- Joins the ends of two neighbouring C cells in a toy's battery well, in series.
- 150,000 a year, three in each toy; one shape must suit all three places.
- Datum: the point midway between the cells' axes, on the plastic pad that carries the contact. x runs from cell to cell, z toward the cells.
- Cell axes: x = ±13.5 in two places, ±13.3 in the third. Cell ends at z = 3.0 with cells 50.0 mm long, the most that size C allows; the least is 48.6 mm. A leaf of the same form bears on each cell's other end.
- The pad has a 2.0 mm peg, 1.2 mm high, at x = −2.4, and a hole for a 2.2 mm screw with a 4.2 mm head at x = 1.5.
- At one cell, ribs stand on both sides of the contact, 8.4 mm apart at their foot. Their tops, at z = 4.25, hold off the flat end of a cell that is put in backward, so that it makes no contact.
- Current: 1.1 A in use, 2.8 A at most.
- It must spring back through many changes of cells, and not rust.

The piece has to be conductor and spring at once. Stainless 301 spring strip does both, and with its nickel finish it resists rust. I stamp it from strip 0.3 mm thick and 5 mm wide, which passes between the ribs with 1.7 mm to spare on each side.

From a flat foot 8.8 mm long, a leaf rises at 24.5° to each side and turns down again at its tip. The rounded knuckle so formed lets a cell slide on without catching. The knuckles stand 4.0 mm high and 13.1 mm from the middle, close enough to both cell spacings. At 3.0 mm high they would just meet the longest cell, without preload, and a 48.6 mm cell would leave 1.4 mm open, so the toy might get no current. The leaves at the cells' other ends need the same 4.0 mm. Where such a leaf belongs to another contact, I ask it of that contact's designer: with 3.0 mm there, a 48.6 mm cell would still leave 0.4 mm open. The shortest cell presses each leaf in by 0.3 mm, with about 3 N, and the longest by 1.0 mm, with about 9 N. That bends the strip to 9 N × 8.7 mm / 0.075 mm³ = 1040 MPa, so it must have a tensile strength of at least 1500 MPa. The leaves must stay below the ribs' tops at 4.25 mm, or a backward cell would make contact; they have 0.25 mm to spare. A 50.0 mm cell put in backward rests on those ribs, and leaves the leaf at its other end only 56 − 50 − 4.25 = 1.75 mm. That presses the leaf in by 2.25 mm, and 2.25 × 1040 MPa = 2340 MPa is more than the strip bears, so the leaf stays somewhat bent. A cell's two leaves can lose 0.6 mm of height between them before a 48.6 mm cell loses contact; whether they lose less must be tried on samples, with a cell put in backward and the door shut.

A 2.2 mm hole goes over the peg and a 2.5 mm hole takes the screw, so the strip can't turn.

Between the knuckles the resistance is about 0.72 µΩm × 28 mm / 1.5 mm² = 13.4 mΩ. That loses 15 mV at 1.1 A.

The part in build123d (millimetres):

```python
"""Bridge contact."""

import math
from collections import namedtuple
from build123d import *

Screw = namedtuple("Screw", "d head high pilot clear boss well sleeve")
SMALL = Screw(2.2, 4.2, 1.8, 1.75, 2.5, 4.8, 5, 7.6)
X = Vector(1, 0, 0)
Y = Vector(0, 1, 0)
CONTACT_T, CONTACT_W, CONTACT_BEND, CONTACT_HIGH, CONTACT_PEG, CONTACT_SCREW = 0.3, 5, 1.2, 3, -2.4, 1.5


def sin(degrees):
    return math.sin(math.radians(degrees))


def cos(degrees):
    return math.cos(math.radians(degrees))


def rod(d, z0, z1, x=0, y=0):
    return Solid.make_cylinder(d / 2, abs(z1 - z0), Plane((x, y, min(z0, z1))))


LEAF_ROOT = 4.4
LEAF_TIP = 2
LEAF_HIGH = CONTACT_HIGH + 1  # free; the longest cell presses the leaf in to CONTACT_HIGH
CONTACT_HOLES = [(CONTACT_PEG, 2.2), (CONTACT_SCREW, SMALL.clear)]


def leaf_steps():
    """(straight length, bend) from the middle of a contact's foot to its tip; the free knuckle stands LEAF_HIGH over the foot's underside."""
    angle, r = 24.5, CONTACT_BEND + CONTACT_T / 2
    return [(LEAF_ROOT, angle), ((LEAF_HIGH - CONTACT_T - 2 * r * (1 - cos(angle))) / sin(angle), -2 * angle), (LEAF_TIP, 0)]


def bent_strip(steps):
    """Strip that starts along X on the XY plane; a positive bend turns it up."""
    at, pieces = Pos(0, 0, CONTACT_T / 2), []
    cut = Plane.YZ * Face.make_rect(CONTACT_W, CONTACT_T)
    for long, angle in steps:
        pieces.append(at * Solid.extrude(cut, X * long))
        at *= Pos(long, 0, 0)
        if angle:
            r = math.copysign(CONTACT_BEND + CONTACT_T / 2, angle)
            pieces.append(at * Solid.revolve(cut, abs(angle), Axis((0, 0, r), Y * -r)))
            at *= Pos(0, 0, r) * Rot(0, -angle, 0) * Pos(0, 0, -r)
    return pieces


other_end = leaf_steps()

with BuildPart() as contact:
    add(bent_strip(leaf_steps()) + [Rot(0, 0, 180) * p for p in bent_strip(other_end)])
    add([rod(d, -1, 1, x) for x, d in CONTACT_HOLES], mode=Mode.SUBTRACT)

result = contact.part
```
